Two glass-braided 2.5 mm² leads pass from the hot space under a pump's boiler, where the oil boils at 240 °C over a heater at 520 °C, into a switch box, through a 16.4 mm hole in a curved 2 mm steel skirt and another in the box's 1 mm back, which lies 12 mm further out on the same axis. This part guards the leads from both sheet edges and bridges the open gap; the box is screwed on after it and comes off for service, there is no access to fasten anything between the two sheets, and the yearly need is 300.

Since nothing can be fastened in the gap, the part has to be held by the two sheets themselves. I turn it from PTFE rod, which insulates, stands about 260 °C and is slippery enough not to wear the glass braid. That is only 20 °C above the boiling oil and far below the heater, so the bush's inner end must be measured at full heat on the first pump; if it passes 260 °C, the bush has to be made of steatite, to the same sizes.

It is a bush 19 mm long and 16 mm across, with a collar in the middle, 20 mm across and 11.8 mm long. The collar cannot pass either 16.4 mm hole and has 0.2 mm of play in the 12 mm gap, so screwing on the box shuts it in. The ends reach through both sheets and stand at least 1 mm proud, so the leads never meet a cut edge.

A 12 mm bore takes the two leads side by side with room to pull them through, and leaves 2 mm of wall. Both mouths have a 1 mm chamfer where the leads bend.

The part in build123d (millimetres):

```python
"""Lead duct. A bush for the leads, shut in by its collar between skirt and box."""

from build123d import *

GAP = 0.1  # play at each end of the collar
EDGE = 0.5  # half the chamfer at the bore's mouths
BOSS_H = 12
DUCT_D = 16
DUCT_BORE = 12
DUCT_COLLAR = 20
DUCT_L = 19


def rims(part, d):
    """The round edges of one diameter, from the bottom up."""
    return part.edges().filter_by(GeomType.CIRCLE).filter_by(lambda e: abs(e.radius - d / 2) < 0.01).sort_by(Axis.Z)


with BuildPart() as part:
    Cylinder(DUCT_D / 2, DUCT_L)
    Cylinder(DUCT_COLLAR / 2, BOSS_H - 2 * GAP)
    Hole(DUCT_BORE / 2)
    chamfer(rims(part, DUCT_BORE), 2 * EDGE)

result = part.part
```
